A hinge pin is wanted for a small robot's plastic track, 312,000 a year. It is pressed in by hand tool from the track's outer edge and must stay put while the track flexes 18° at each hinge, thousands of times an hour. It also has to come out again with a punch when a link breaks.

The track is 44 mm wide. From the outer edge, the pin first passes 5.6 mm of the link that holds it, with a 1.25 mm bore and a 0.3 mm countersink. Then come four fingers of the next link, bored 1.45 mm, alternating with more 1.25 mm bores whose mouths aren't chamfered. Links are nylon.

Pull in the track is 10 N at most. Outside the track there is 1 mm for anything that projects; at the inner edge nothing may stick out. Indoor use, some dust.

At this number the pin is made like a nail: C10C steel wire of 1.2 mm, cold headed and pointed, then knurled, tumbled and blackened. The load doesn't set the diameter, since 10 N across 1.13 mm² is 9 MPa in shear; the bores do.

The shank is free in every bore, by 0.05 mm in the holding link and 0.25 mm in the fingers. Only a knurl holds it. Its crests stand at 1.35 mm over the first 4 mm under the head, inside the 5.6 mm of the holding link, so the fingers never touch it. Rolling the knurl raises the crests from the wire, and no second diameter is needed.

The tip narrows to 0.4 mm over 1.5 mm, to find the unchamfered bores further in. A head 2.4 mm across and 0.5 mm high stops the pin at the outer edge. At 43.5 mm long, it ends 0.5 mm inside the inner edge, where a punch can push it back.

The model, in CadQuery:

```python
"""Track pin."""

import cadquery as cq

PIN_D, PIN_L, PIN_HEAD_D, PIN_HEAD_H = 1.2, 43.5, 2.4, 0.5
PIN_POINT_D, PIN_POINT_L = 0.4, 1.5  # the point finds the inner bores, whose mouths no core pin can chamfer
PIN_KNURL_D, PIN_KNURL_L = 1.35, 4  # over the crests that the knurl raises from the wire
LEAD = 0.3


def pin_corners(knurl_d=PIN_KNURL_D):
    """The head bears on z = 0; the shank points to -Z. With the wire's own diameter for the knurl's, it is the pin as headed."""
    r, knurl = PIN_D / 2, knurl_d / 2
    return [(0, PIN_HEAD_H), (PIN_HEAD_D / 2, PIN_HEAD_H), (PIN_HEAD_D / 2, 0), (knurl, 0), (knurl, -PIN_KNURL_L), (r, -PIN_KNURL_L - LEAD),
            (r, PIN_POINT_L - PIN_L), (PIN_POINT_D / 2, -PIN_L), (0, -PIN_L)]


pin = (
    cq.Workplane("XZ")
    .polyline(pin_corners())
    .close()
    .revolve(360, (0, 0), (0, 1))
    .faces(">Z")
    .edges()
    .fillet(0.2)
)

result = pin
```
